This shaft drives the last wheel of a robot joint's gearbox, and it must take up the play of that mesh by itself, since the maker cannot grind gear flanks. Measured from the outer face of its first bearing, a 6205 (25 × 52 × 15) lies at 0 to 15 mm, the last wheel (111 teeth, module 2.5, flanks tapered 1.5° each, 160 mm away) at 19 to 51 mm, a driven wheel of 33 mm bore with an 8 × 7 × 18 key at 55 to 77 mm, and a second 6205 at 98 to 113 mm. A 110 N spring pushes the shaft toward zero, by up to 2.5 mm, and the shaft carries 92 N m rated and 184 N m peak, both ways, in oil; 3,000 are needed a year.

The centre distance gives 2 × 160 / 2.5 − 111 = 17 teeth. I cut them on the shaft itself, because even on a 25 mm seat a separate pinion would have only 5.7 mm of wall under its teeth, less a keyway.

The teeth taper by 1.5° a flank and thicken away from zero, so the spring wedges them into the wheel. A shift of 2.5 mm closes 0.13 mm of play. They run from 18 to 55 mm and still cover the wheel after that shift.

Peak tooth force is 184 / 0.02125 = 8,660 N, about 410 MPa at the root. That calls for 16MnCr5, hobbed and case-hardened. The flanks stay as quenched; the seats are ground.

The wheel's seat is 33.03 mm, and the 0.03 mm shrink fit holds about 350 N m, with the key as backup. The collar behind it is 32 mm, so the wheel passes over it and stops against the pinion's end.

The part in build123d (millimetres):

```python
"""Main pinion shaft, along Z. The brief's zero, the outer face of the first bearing, lies at Z = 47."""

import math
from itertools import accumulate
from typing import NamedTuple
from build123d import *

class Ring(NamedTuple):
    """A bearing or a shaft seal; inner is the inner ring's share of a bearing's section."""
    name: str
    bore: float
    outside: float
    width: float
    grams: float
    inner: float = 0.32


class Stage(NamedTuple):
    """A pair of spur gears; the wheel's face begins at level. taper: the degrees by which each flank leans along its tooth."""
    module: float
    pinion: int
    wheel: int
    level: float
    width: float
    taper: float = 0

    @property
    def distance(self):
        return self.module * (self.pinion + self.wheel) / 2

    @property
    def top(self):
        return self.level + self.width

    @property
    def middle(self):
        return self.level + self.width / 2

    def crest(self, side):
        """The level where the tapered teeth of the pinion (1) or the wheel (-1) are thickest; beyond it their end is relieved."""
        return self.middle + side * (self.width / 2 - min(self.module, 2))


class Shaft(NamedTuple):
    """A pinion shaft with the seat of the next wheel. key: width, height, length, depth in the shaft (DIN 6885).
    spring: outside, bore, newtons, fitted and free height."""
    bearing: Ring
    collar: float
    seat: float
    key: tuple
    spring: tuple

    @property
    def far_seat(self):
        return self.bearing.width + self.spring[3]


class Output(NamedTuple):
    """A hollow axle in its crossed roller bearing, which begins at level."""
    bearing: Ring
    seal: Ring
    tail_seal: Ring
    bore: float
    level: float
    ring_from: float
    ring_d: float

    @property
    def top(self):
        return self.level + self.bearing.width


class Gearing(NamedTuple):
    """A spur train from the output to the motor, between the faces near and far."""
    output: Output
    stages: tuple
    shafts: tuple
    near: float
    far: float
    tail: float
    motor_face: float

    @property
    def ratio(self):
        return math.prod(s.wheel / s.pinion for s in self.stages)

    @property
    def near_seats(self):
        return [shaft.bearing.width + k * TAKE_UP for k, shaft in enumerate(self.shafts, 1)]

    def centres(self, headings):
        steps = [polar(s.distance, a) for s, a in zip(self.stages, headings)]
        return list(accumulate(steps, lambda p, q: (p[0] + q[0], p[1] + q[1])))


def polar(radius, angle, about=(0, 0)):
    return (about[0] + radius * math.cos(math.radians(angle)), about[1] + radius * math.sin(math.radians(angle)))


def ahead(x, y=0, z=0):
    return Plane((x, y, z), (0, 1, 0), (1, 0, 0))


def flipped(points):
    """The same places, for the plane that looks the other way."""
    return [(x, -y) for x, y in points]


PRESS = 0.03  # a shaft's interference in a steel hub
JOURNAL = 0.01  # k5, on a bearing's journal
LEAD_IN = 0.5
THINNING = 0.04
TAKE_UP = 2.5  # each mesh's room to follow the spring, worth 0.11 to 0.13 mm of backlash; a layshaft has its own and the pinion shaft's
B6205 = Ring("BEARING 6205", 25, 52, 15, 128)
B6202 = Ring("BEARING 6202", 15, 35, 11, 45)
MAIN_OUTPUT = Output(Ring("crossed roller bearing RB12025, 120 x 180 x 25", 120, 180, 25, 2620, 0.45), Ring("shaft seal 140 x 160 x 13 FKM", 140, 160, 13, 90),
                     Ring("shaft seal 70 x 85 x 8 FKM", 70, 85, 8, 25), bore=56, level=30, ring_from=10, ring_d=224)
MAIN = Gearing(MAIN_OUTPUT, (Stage(2.5, 17, 111, 66, 32, 1.5), Stage(1.5, 17, 75, 102, 22, 1.25), Stage(1.25, 18, 74, 128, 14)),
               (Shaft(B6205, 32, 33, (8, 7, 18, 4), (51, 43, 110, 4.5, 14)), Shaft(B6202, 20, 21, (6, 6, 12, 3.5), (34, 27, 60, 5.5, 18))), near=62, far=145, tail=102, motor_face=176)


def turned(profile, plane=Plane.XY):
    """A profile of (radius, level) revolved about the plane's Z; a third number rounds that corner."""
    with BuildPart() as part:
        with BuildSketch(Plane.XZ) as sketch:
            Polygon(*[p[:2] for p in profile], align=None)
            for r, z, radius in (p for p in profile if len(p) == 3):
                fillet(sketch.vertices().sort_by_distance((r, z, 0))[0], radius)
        revolve(axis=Axis.Z)
    return plane * part.part


def stepped(start, outside, inside=()):
    """The profile of a turned piece from lists of (diameter, level where it ends), with a lead-in at each outer corner.
    A third item (across, along) ends that step in a cone."""
    def side(steps):
        corners = []
        for (d, end, *cone), begin in zip(steps, [start, *(s[1] for s in steps)]):
            corners += [(d / 2, begin), *([(d / 2, end - cone[0][1]), (d / 2 - cone[0][0], end)] if cone else [(d / 2, end)])]
        return list(dict.fromkeys((round(r, 6), round(z, 6)) for r, z in corners))
    return broken(side(outside) + side(inside or [(0, outside[-1][1])])[::-1])


def broken(corners):
    """An anticlockwise profile with its square outer corners chamfered."""
    profile = []
    for a, b, c in zip([corners[-1], *corners], corners, [*corners[1:], corners[0]]):
        u, v = Vector(b) - Vector(a), Vector(c) - Vector(b)
        size = LEAD_IN if min(u.length, v.length) > 2 * LEAD_IN else 0.2
        if b[0] > 0 and min(u.length, v.length) > size and u.normalized().cross(v.normalized()).Z > 0.9999 and abs(u.X * u.Y) < 1e-9:
            profile += [tuple(Vector(b) - u.normalized() * size)[:2], tuple(Vector(b) + v.normalized() * size)[:2]]
        else:
            profile.append(b)
    return profile


def flank(module, teeth, radii, shift, thicker):
    """(radius, angle from the tooth's middle) along an involute of 20 degrees; it is radial under the base circle."""
    pressure = math.radians(20)
    base = module * teeth / 2 * math.cos(pressure)
    half = (math.pi / 2 + 2 * shift * math.tan(pressure) + thicker / module) / teeth + math.tan(pressure) - pressure
    rolls = [math.acos(min(1.0, base / r)) for r in radii]
    return [(r, math.degrees(half - math.tan(a) + a)) for r, a in zip(radii, rolls)]


def tooth_gap(module, teeth, root, tip, shift, thicker, ridge=0.0):
    """The outline of one tooth space, on the X axis. ridge: what two cuts side by side leave in the middle of its root."""
    low = max(root, module * teeth / 2 * math.cos(math.radians(20)))
    side = [polar(r, 180 / teeth - a) for r, a in flank(module, teeth, [root, *(low + (tip - low) * (k / 5) ** 1.5 for k in range(6))], shift, thicker)]
    floor = Edge.make_three_point_arc(side[0], (root + ridge, 0), flipped(side)[0]) if ridge else Edge.make_line(side[0], flipped(side)[0])
    edges = [floor, Edge.make_three_point_arc(side[-1], (tip, 0), flipped(side)[-1])]
    for points in (side, flipped(side)):
        edges.append(Edge.make_spline([Vector(p) for p in points[1:]]) if teeth < 35 else Edge.make_three_point_arc(points[1], points[4], points[6]))
        if low > root:
            edges.append(Edge.make_line(*points[:2]))
    return Wire(edges)


def wedge(stage, level):
    """How much thicker a tapered pinion's teeth are at that level, and its wheel's thinner."""
    return 2 * math.tan(math.radians(stage.taper)) * (level - stage.middle)


def cut_teeth(stage, teeth, start, end, taper=0):
    """Spur teeth between two levels; one tooth lies on +X. taper: 1 on a sprung pinion, -1 on its wheel."""
    m, crest = stage.module, stage.crest(taper)
    thicker = {z: wedge(stage, stage.crest(1) - abs(z - crest)) for z in (start, crest, end)} if taper else {start: -THINNING, end: -THINNING}
    root, ridge = (1.225, 0.035) if taper > 0 else (1.25, 0.09)
    ends = [Pos(0, 0, z) * tooth_gap(m, teeth, m * (teeth / 2 - root), m * (teeth / 2 + 1.1), 0, more, abs(taper) * m * (0.01 + ridge * abs(z - crest) / stage.width))
            for z, more in thicker.items()]
    gap = Solid.make_loft(ends, ruled=True) if taper else Solid.extrude(Face(ends[0]), (0, 0, end - start))
    add([Rot(0, 0, (k + 0.5) * 360 / teeth) * gap for k in range(teeth)], mode=Mode.SUBTRACT)


def cut_key_seat(key, shaft, level):
    width, _, length, depth = key
    with BuildSketch(ahead(shaft / 2 - depth, 0, level)) as slot:
        SlotOverall(length, width, rotation=90)
    extrude(slot.sketch, depth + 1, mode=Mode.SUBTRACT)


def pinion_span(gearing, k):
    return gearing.stages[k].level - 1, gearing.stages[k + 1].level


def key_level(gearing, k):
    return gearing.stages[k + 1].middle


def pinion_shaft_profile(gearing, k):
    shaft, stage = gearing.shafts[k], gearing.stages[k]
    start, end = pinion_span(gearing, k)
    return stepped(gearing.near - shaft.bearing.width, [
        (shaft.bearing.bore + JOURNAL, gearing.near), (shaft.collar, start), (stage.module * (stage.pinion + 2), end),
        (shaft.seat + PRESS, gearing.stages[k + 1].top), (shaft.collar, gearing.far), (shaft.bearing.bore + JOURNAL, gearing.far + shaft.bearing.width)])


gearing = MAIN
k = 0

shaft, stage = gearing.shafts[k], gearing.stages[k]
with BuildPart() as part:
    add(turned(pinion_shaft_profile(gearing, k)))
    cut_teeth(stage, stage.pinion, *pinion_span(gearing, k), 1)
    cut_key_seat(shaft.key, shaft.seat, key_level(gearing, k))

result = part.part
```
